A small walking measure rolls on this wheel, which overhangs from a housing on one side. Measure x outward along the axle from the middle of the tyre, in mm.

- It carries a soft tyre, Ø159.2 × 24 wide, which must be at least 4 thick under its tread and must not slip off sideways.
- A knurled steel axle, Ø6, enters from the housing side and ends at x 6. Wheel and axle turn as one.
- The axle's bearing, Ø10.2, ends at x −7.2.
- On the outer side a pin with a Ø6 shank, 6 long, seats its shoulder at x 14. A pointer 72 long swings on it, so nothing may stand beyond x 14.
- Up to 100 N acts on the ground at either edge of the tyre.
- Used on pavements and in damp yards, 0 to 40 °C.
- 100,000 a year.

ABS, moulded along the axle, gives rim, spokes and hub in one shot. A rib 2 mm wide stands up to 75.2 mm radius on the rim. The tyre is moulded over it and cannot slide off, and 4.3 mm of rubber remains above. The edge gate sits on this rib, where the tyre hides it.

Five curved spokes, 4 mm thick, widen from about 12 mm at the hub to 40 at the rim, which spreads the load into the rim.

The hub is 39 mm across but cored from behind to walls of about 2 mm, so it has no thick lump to sink. Inside, a sleeve with 2 mm walls grips 13 mm of axle, tied to the hub by five 1.6 mm ribs. Both bores are 5.92 mm, for a press on the knurls. A 1.5 mm web between them gives the axle a positive stop at x 6, and keeps it apart from the pointer's pin.

CAD program (CadQuery, mm):

```python
"""Wheel. The axle lies along z here: z is the brief's x, outward from the middle of the tyre, and so are the constants named X."""

import cadquery as cq

TYRE_W = 24
RIM_R, RIM_LIP_R, RIM_WELL_R = 74, 71.3, 69.6
RIM_BACK_R, KEY_R, KEY_X, KEY_W = 73.3, 75.2, 5, 2  # seat and key rib under the tyre
SPOKES, SPOKE_X, SPOKE_T = 5, -1, 4
SPOKE_LEAD = (5, 16), (5, 42), (-13, 70)
SPOKE_TRAIL = (-6, 16), (-20, 41), (-48.5, 52)
HUB_R, HUB_BACK, HUB_FRONT, NOSE_R, NOSE_X, HUB_WALL = 19.5, -7, 7, 8.5, 14, 2.2
AXLE_D = 6
AXLE_END = 6
WEB_T = 1.5
PRESS = 0.08  # on knurls, whose crests add 0.2 and are not drawn


def rib(x0, x1, y0, y1, root, tip, angle=0.5):
    """A rib that stands on z = root and narrows down toward z = tip."""
    return (
        cq.Workplane("XY")
        .center((x0 + x1) / 2, -(y0 + y1) / 2)
        .rect(x1 - x0, y1 - y0)
        .extrude(root - tip, taper=angle)
        .rotate((0, 0, 0), (1, 0, 0), 180)
        .translate((0, 0, root))
    )


def turned(*points):
    """The solid of revolution of an outline in radius and z."""
    return cq.Workplane("XZ").polyline(points).close().revolve(360, (0, 0, 0), (0, 1, 0))


def make_rim():
    side, lip, back = TYRE_W / 2, KEY_X + KEY_W / 2, KEY_X - KEY_W / 2
    return turned((RIM_LIP_R + 0.2, side), (RIM_R, side), (RIM_R + 0.1, lip), (KEY_R, lip), (KEY_R, back),
                  (RIM_BACK_R + 0.2, back - 1), (RIM_BACK_R, -side), (RIM_WELL_R + 0.2, -side),
                  (RIM_WELL_R, SPOKE_X), (RIM_WELL_R + 0.1, 2), (RIM_LIP_R, 4.5))


def hub_room():
    """Cores the hub from behind, round the sleeve for the axle."""
    outer, nose, sleeve = HUB_R - HUB_WALL, NOSE_R - 1.9, AXLE_D / 2 + 2
    return turned((sleeve, HUB_BACK), (outer, HUB_BACK), (outer - 0.2, 2), (outer - 2.2, 4.2), (nose + 0.1, HUB_FRONT - 1.2),
                  (nose, NOSE_X - 3), (sleeve + 0.2, NOSE_X - 3))


spoke = (
    cq.Workplane("XY", origin=(0, 0, SPOKE_X))
    .moveTo(*SPOKE_LEAD[0])
    .threePointArc(*SPOKE_LEAD[1:])
    .lineTo(-35, 68)
    .lineTo(*SPOKE_TRAIL[2])
    .threePointArc(SPOKE_TRAIL[1], SPOKE_TRAIL[0])
    .close()
    .extrude(SPOKE_T / 2, both=True)
    .edges("%CIRCLE")
    .fillet(0.45 * SPOKE_T)
    .intersect(cq.Workplane("XY").circle(RIM_WELL_R + 1).extrude(TYRE_W / 2, both=True))
)

hub_outline = (
    cq.Sketch()
    .polygon([(0, HUB_BACK), (HUB_R - 0.2, HUB_BACK), (HUB_R, SPOKE_X), (HUB_R - 0.2, HUB_FRONT - 1),
              (NOSE_R + 0.2, HUB_FRONT + 1), (NOSE_R, NOSE_X), (0, NOSE_X), (0, HUB_BACK)])
    .vertices(cq.selectors.NearestToPointSelector((HUB_R - 0.2, HUB_FRONT - 1, 0)))
    .fillet(4)
    .reset()
    .vertices(cq.selectors.NearestToPointSelector((NOSE_R, NOSE_X, 0)))
    .fillet(1)
    .reset()
)
hub = cq.Workplane("XZ").placeSketch(hub_outline).revolve(360, (0, 0, 0), (0, 1, 0))

wheel = make_rim()
room = hub_room()
hub_rib = rib(AXLE_D / 2, HUB_R - 1, -0.8, 0.8, NOSE_X, HUB_BACK + 2)
for i in range(SPOKES):
    turn = (0, 0, 0), (0, 0, 1), i * 360 / SPOKES
    wheel = wheel.union(spoke.rotate(*turn))
    room = room.cut(hub_rib.rotate(*turn))  # leaves the ribs standing in the hub
wheel = wheel.union(hub).cut(room)

for z0, z1 in ((HUB_BACK, AXLE_END), (AXLE_END + WEB_T, NOSE_X)):  # the axle bottoms on the web between them
    wheel = wheel.cut(cq.Workplane("XY", origin=(0, 0, z0)).circle((AXLE_D - PRESS) / 2).extrude(z1 - z0))

result = wheel
```
